In a sealed gas blower, a spiral channel 15 mm high gathers the gas from the impeller. It is open underneath. Your part closes it.

Datum is the shaft's axis, with angles from the line to the outlet. The spiral's outside grows evenly in radius from 67 mm at 40° to 81 mm at 312°. From there it runs straight to a round outlet end, 46 mm across and centred 79 mm out, and straight back to its start.

The impeller's disc, 112 mm across, turns at 15,000 rpm level with your part. Some gas has to escape past its rim, down into a motor-cooling sleeve of 125 mm bore and 129 outside, which is welded underneath. The gas is dry, at about 45 mbar. There are 300 blowers a year.

This is a flat plate with the same outline as the spiral, so the two edges can be lined up and welded all round. The choices left are the hole and the thickness.

The hole is 118 mm across. It leaves 3 mm all round the impeller's disc, enough that neither welding distortion nor the running rotor brings them together. The ring-shaped gap is also the way out for the cooling gas. The hole stays smaller than the sleeve's 125 mm bore, so the sleeve stands on solid plate and catches everything that passes the gap.

At 45 mbar the spiral's floor of roughly 80 cm² carries only 36 N. A 2 mm sheet is ample and still thick enough to weld to the channel without burning through. It is laser-cut from 304, like the stainless parts round it, and needs no fold and no machining.

The part in CadQuery (millimetres):

```python
"""Volute floor."""

from math import cos, radians, sin
import cadquery as cq

DECK_Z = 82
BLOWER = cq.Vector(804, 685, DECK_Z)
BLOWER_OUT = cq.Vector(732, 652, 405)
PIPE_BORE = 36


def polar(r, angle):
    return r * cos(radians(angle)), r * sin(radians(angle))


VOLUTE_WALL = 5
VOLUTE_FLOOR_T = 2
VOLUTE_EYE = 118
TONGUE_R = 60
VOLUTE_GROWTH = 16
VOLUTE_END = 312
VOLUTE_OUT = cq.Vector(BLOWER_OUT.x - BLOWER.x, BLOWER_OUT.y - BLOWER.y, 0)


def volute_outline(wall, tongue, wrap):
    """A spiral that begins at the angle tongue, widens the way the impeller turns, and ends so far round the outlet, which lies on x."""
    spiral = [polar(TONGUE_R + wall + VOLUTE_GROWTH * angle / VOLUTE_END, angle) for angle in (tongue, *range(VOLUTE_END - 250, VOLUTE_END + 1, 50))]
    mouth = [(VOLUTE_OUT.Length + x, y) for x, y in (polar(PIPE_BORE / 2 + wall, angle) for angle in (-45, 30, wrap))]
    return (
        cq.Workplane("XY")
        .moveTo(*spiral[0])
        .threePointArc(spiral[1], spiral[2])
        .threePointArc(spiral[3], spiral[4])
        .threePointArc(spiral[5], spiral[6])
        .lineTo(*mouth[0])
        .threePointArc(mouth[1], mouth[2])
        .close()
    )


result = (
    volute_outline(VOLUTE_WALL, 40, 70)
    .moveTo(0, 0)
    .circle(VOLUTE_EYE / 2)
    .extrude(VOLUTE_FLOOR_T)
)
```
